A pool cleaner is driven by a single water wheel, and this is it. It sits on a 10 mm stainless shaft, knurled over 16 mm, and must never slip on it. Spacer tubes of 13 mm outside diameter butt against its hub from both sides, 21 mm apart.

The housing around it has a radius of 35.5 mm from the shaft's axis and is 24.8 mm wide inside at its parting level, 5 mm below the axis, with 1.5 mm corner radii. From there its cheeks lean in by 1 degree each, upward and downward, to 23.4 mm at the top. The shaft has 0.5 mm of end play either way. A 4 mm jet enters from above, square to the shaft, along a line 28 mm from its axis and in the middle of the width. The jet carries 10 L/min at 13.5 m/s. The wheel runs flooded at about 516 rpm and may be stalled for long periods. Sand gets in. Yearly need: 100,000.

The jet pushes with 0.17 kg/s × 13.5 m/s = 2.3 N, so the stalled torque is 0.064 N m. That is small, but a pressed hub could creep loose over time. I mould the wheel in acetal straight onto the knurl.

Twelve paddles reach from a 22 mm drum radius to 33 mm, so the jet, between 26 and 30 mm, lands wholly on them. The tips cross the jet's line 32 degrees above the shaft's level. With a paddle every 30 degrees, one is always in the jet. The paddles are 2.4 mm thick at the middle and 20 mm wide, and the jet's bending stress at their roots stays below 2 MPa.

Sand needs room: 2.5 mm is left at the paddles' tips. At their sides it is 2.4 mm where the housing is widest and 1.7 mm at the top, or 1.2 mm there with the end play taken up. Pool filter sand, with grains under 1 mm, still passes. The drum is a thin rim on a 2.6 mm web, which keeps the walls even. The mould parts in the middle of the paddles, and both halves draft away from there.

The part in build123d (millimetres):

```python
"""Turbine."""

import functools
import math
from build123d import *

DRAFT = 1
SHAFT_D = 10
TURBINE_R = 33
TURBINE_W = 20
DRUM_R = 22
PADDLES = 12
TURBINE_HUB_D, TURBINE_HUB_L = 17, 21


def tan(degrees):
    return math.tan(math.radians(degrees))


def polar(radius, degrees):
    return radius * math.cos(math.radians(degrees)), radius * math.sin(math.radians(degrees))


def turned(outline, place=Location(), mode=Mode.ADD):
    """Revolves an outline of (radius, z) about the z axis of a place; a third number rounds that corner."""
    with BuildSketch(Plane.XZ) as section:
        with BuildLine():
            Polyline([p[:2] for p in outline], close=True)
        make_face()
        for r, z, radius in (p for p in outline if len(p) == 3):
            fillet(section.vertices().sort_by_distance((r, z, 0))[0], radius)
    solid = place * revolve(section.sketch, Axis.Z, mode=Mode.PRIVATE)
    if mode != Mode.PRIVATE:
        add(solid, mode=mode)
    return solid


def pad(length, width, spot, z0, z1, radius=0.0, turn=0.0, draft=DRAFT, place=Location(), mode=Mode.ADD):
    """A drafted block or rib, of full size at z0."""
    with BuildSketch(Plane(place).offset(z0)) as foot:
        with Locations(spot):
            RectangleRounded(length, width, radius, turn) if radius else Rectangle(length, width, turn)
    way = Plane(place).z_dir * math.copysign(1, z1 - z0)
    return extrude(foot.sketch, abs(z1 - z0), dir=way, taper=draft, mode=mode)


@functools.cache
def make_turbine():
    """Moulded onto the shaft's knurl."""
    half, lean = TURBINE_W / 2, TURBINE_W / 2 * tan(DRAFT)
    with BuildPart() as part:
        hub, bore = TURBINE_HUB_D / 2, SHAFT_D / 2
        turned([(bore, 0), (DRUM_R, 0), (DRUM_R - lean, half), (DRUM_R - 2.6 + lean, half), (DRUM_R - 2.6, 1.3, 0.8), (hub, 1.3, 0.8), (hub - lean, TURBINE_HUB_L / 2), (bore, TURBINE_HUB_L / 2)])
        for k in range(PADDLES):
            pad(TURBINE_R - DRUM_R + 1, 2.4, polar((TURBINE_R + DRUM_R - 1) / 2, k * 360 / PADDLES), 0, half, turn=k * 360 / PADDLES)
        mirror(about=Plane.XY)
    return part.part


result = make_turbine()
```
